This is the fixed chamber of a wafer spin rinse dryer, 150 a year, wetted by deionised water at up to 80 °C and then by nitrogen at 20 mbar; wetted faces need Ra 0.5 µm, and it may weigh 4.5 kg. From the drive mount's face (z = 0, angles from the drain) it meets eight M5 screws on 121 mm, every 45° but with 185° for 180°, a 47 mm shaft opening and a 10.5 mm purge at radius 41, 225°; at z = 250 it meets 12 M5 screws on 344 mm, the first at 15°, and a door seal on a rounded lip round a 317 mm bore. Its side takes a drain tube of 45.1 mm bore, axis at radius 156, open to z = 220; eight 12 mm nozzles at 320°, 25.4 mm apart from z = 25.4; a 12 mm port at 205°, z = 226; and two welded seats of 43.9 mm with 46 mm shoulders at 125°, z = 80 and 156.

Every seam on the wet side has to be ground and polished, so rear wall, side and flange are one shell. At 150 a year, draw dies don't pay; it is spun from 316L sheet with anneals between stages.

The sheet is 1.5 mm: 0.324 m² x 1.5 mm x 8,000 kg/m³ = 3.9 kg, while 2 mm would give 5.2 kg and break the limit. Pressure stresses the side by only 0.2 MPa. The rear wall is nearly flat and bends: 0.75 x 0.002 MPa x (158.5 / 1.5)² = 17 MPa at its edge, a tenth of the 170 MPa at which 316L yields. Wet-side radii of 8.5 mm at the rear and 7 mm at the lip suit spinning and wiping. The flange is 356 mm across, which leaves 3.25 mm outside its 5.5 mm holes.

The drain slot is 45.1 mm wide, like the tube's bore, so no ledge is left. A round outlet of the same width opens the rear wall. The seats' 44 mm openings are countersunk to 46 mm, which sets the seats' height. The rear wall is flat to radius 87.5 for the drive mount, then rises by 1°. Screw and shaft holes are cut last, in one set-up.

The part in build123d (millimetres):

```python
"""Bowl."""

import math
from build123d import *

SHEET = 1.5  # spinning thins the wall, which is drawn even
BORE_R, FLANGE_R, DEPTH = 158.5, 178, 250
WALL_R = BORE_R + SHEET
CORNER_R, LIP_R = 8.5, 7  # both on the wet side; the door's seal bears on the lip
FLAT_R, DISH = 87.5, 1  # the rear wall is flat under the drive mount, and rises by DISH degrees beyond it
SCREW_D = 5.5  # clears M5 and No. 10 screws
FLANGE_PCD, FLANGE_HOLES = 344, 12
DRIVE_PCD, DRIVE_ANGLES = 121, (0, 45, 90, 135, 185, 225, 270, 315)  # the hole at 185 keys the drive
SHAFT_D, SHAFT_CSK = 47, 48.5
PURGE_D, PURGE_R, PURGE_ANGLE = 10.5, 41, 225
PORT_D = 12
NOZZLE_ANGLE, NOZZLE_PITCH, NOZZLES = 320, 25.4, 8
FRONT_ANGLE, FRONT_Z = 205, 226
PORTS = [(NOZZLE_ANGLE, NOZZLE_PITCH * (i + 1)) for i in range(NOZZLES)] + [(FRONT_ANGLE, FRONT_Z)]
SEAT_ANGLE, SEAT_MID, SEAT_PITCH = 125, 118, 76
SEAT_ZS = (SEAT_MID - SEAT_PITCH / 2, SEAT_MID + SEAT_PITCH / 2)
SEAT_D = 44
SEAT_CSK = 46
PIPE_D, PIPE_WALL = 48.3, 1.6  # 1-1/2 inch pipe to ISO 1127: takes a DN40 drain coupling
PIPE_BORE = PIPE_D - 2 * PIPE_WALL
DRAIN_X = 156
TROUGH_L = 220
SLOT_CORNER = 2  # the cutter's radius
SADDLE_R = CORNER_R + SHEET
BASE = (Align.CENTER, Align.CENTER, Align.MIN)


def on_wall(angle, z, r=WALL_R):
    """A place on the side of the bowl: x runs round it, y to the mouth, z outward."""
    return Rot(Z=angle) * Pos(r, 0, z) * Plane.YZ.location


def wet_line():
    """The inside of the bowl, from the axis to the edge of the flange."""
    rise = (BORE_R - FLAT_R) * math.tan(math.radians(DISH))
    with BuildLine() as line:
        FilletPolyline((0, SHEET), (FLAT_R, SHEET), (BORE_R, SHEET + rise), (BORE_R, DEPTH), (FLANGE_R, DEPTH), radius=(0, CORNER_R, LIP_R))
    return line.wire()


wet = wet_line()
with BuildPart() as bowl:
    with BuildSketch(Plane.XZ):
        make_face(wet.offset_2d(SHEET, side=Side.RIGHT).edges())
    revolve()
    # The trough's slot, and the outlet in the rear wall
    with BuildSketch(Plane(on_wall(0, TROUGH_L / 2, DRAIN_X))):
        slot = Rectangle(PIPE_BORE, TROUGH_L)
        fillet(slot.vertices().group_by(Axis.Y)[-1], SLOT_CORNER)
    extrude(amount=PIPE_D / 2, mode=Mode.SUBTRACT)
    with Locations((DRAIN_X, 0)):
        Cylinder(PIPE_BORE / 2, 2 * SADDLE_R, align=BASE, mode=Mode.SUBTRACT)
    # Rear wall: shaft seal, its gas purge, and the screws of the drive
    with Locations((0, 0, SHEET)):
        CounterSinkHole(SHAFT_D / 2, SHAFT_CSK / 2, SHEET, 90)
        with PolarLocations(PURGE_R, 1, PURGE_ANGLE):
            Hole(PURGE_D / 2, SHEET)
        with Locations([Rot(Z=a) * Pos(DRIVE_PCD / 2, 0) for a in DRIVE_ANGLES]):
            Hole(SCREW_D / 2, SHEET)
    # Flange: the screws straddle the drain
    with Locations((0, 0, DEPTH)), PolarLocations(FLANGE_PCD / 2, FLANGE_HOLES, 180 / FLANGE_HOLES):
        Hole(SCREW_D / 2, SHEET)
    # Wall: spray nozzles, front port, and the openings for the seats
    with Locations([on_wall(*port) for port in PORTS]):
        Hole(PORT_D / 2, 2 * SHEET)
    with Locations([on_wall(SEAT_ANGLE, z) for z in SEAT_ZS]):
        CounterSinkHole(SEAT_D / 2, SEAT_CSK / 2, 3 * SHEET, 90)

result = bowl.part
```
